- Closes the round service opening at the shoulder end of a robot's hollow link arm. Cables and the joint's screws lie behind it.
- Datum: the centre of the opening, on its machined rim.
- The opening is 172 mm across. The rim is flat out to at least 216 mm and has six M4 threads on a 190 mm circle, evenly spaced.
- People lean on it and parts knock it: allow for a push of 300 N in the middle.
- Coolant spray and chips outside; the joint must be sealed.
- It comes off for service with hand tools.
- One in each robot, 1,500 a year.

Nothing behind the opening needs a shaped lid, so a flat disc does the job, and laser cutting needs no tool. Aluminium sheet 5052-H32, 3 mm thick, stands coolant under paint. Taken as a plate resting on the screw circle, it gives about 0.8 mm under 300 N.

The disc is 204 mm across. That covers the rim by 16 mm all round the opening and leaves 4.75 mm of metal outside the screw holes, while staying on the flat. Six plain 4.5 mm holes take M4 screws with some play, so the cover needs no other location. Liquid gasket seals the flat joint; a groove for a ring would need milling and thicker stock.

The model, in CadQuery:

```python
"""Shoulder cover."""

import cadquery as cq

CLEAR = {3: 3.4, 4: 4.5, 5: 5.5, 6: 6.6, 8: 9, 10: 11, 12: 13.5, 20: 22}
SHOULDER_HEAD = dict(cover=204, pcd=190, n=6)
COVER_T = 3

head = SHOULDER_HEAD

cover = (
    cq.Workplane("XY")
    .circle(head["cover"] / 2)
    .extrude(COVER_T)
    .faces(">Z")
    .workplane(origin=(0, 0, COVER_T))
    .polarArray(head["pcd"] / 2, 180 / head["n"], 360, head["n"])
    .hole(CLEAR[4])
)

result = cover
```
